A 96 g battery pack snaps into plastic hooks inside a round housing, and a fall could throw it out of them. This piece fills the space behind the pack and keeps it seated. The pack's outer face is flat over 18 × 67 mm and lies 20 mm from the housing's axis. Opposite it is the housing's bore, of 27.5 mm radius at the pack's middle and nearly straight lengthwise. The housing slides on along its axis after the pack is in, so the piece must stay put and let it pass. The inside is dry and warm. One goes in each of 50,000 products a year.

The gap is 7.5 mm in the middle and narrower toward the sides, because the bore is round and the pack flat. Only something soft fills that without shims, so the pad is foam, 10 mm thick. It ends up squeezed by about a quarter to a third, which holds the pack down on the plate that its hooks stand on and takes up the spread in pack sizes.

The plan is 40 × 12 mm. A wider pad would be crushed harder at its edges, where the bore curves in. The 12 mm width also stays well inside the pack's flat.

Self-adhesive sheet, cut on a steel-rule die, needs no fastener and won't shift as the housing slides over it. The corners are rounded to 2 mm, so they don't catch and peel.

The model, in FreeCAD:

```python
"""Battery pad, drawn before it is squeezed.

X runs along the housing and Z toward its bore; z = 0 is the pack's outer face, 20 mm from the housing's axis.
"""

import FreeCAD as App
import Part
from FreeCAD import Vector

PAD_L, PAD_W, PAD_R, PAD_T = 40, 12, 2, 10  # foam, which the housing's wall squeezes by 25 to 33 %

pad = Part.makeBox(PAD_L, PAD_W, PAD_T, Vector(-PAD_L / 2, -PAD_W / 2, 0))
upright = [e for e in pad.Edges if abs(e.BoundBox.ZLength - PAD_T) < 0.01]
pad = pad.makeFillet(PAD_R, upright)

result = pad
Part.show(result)
```
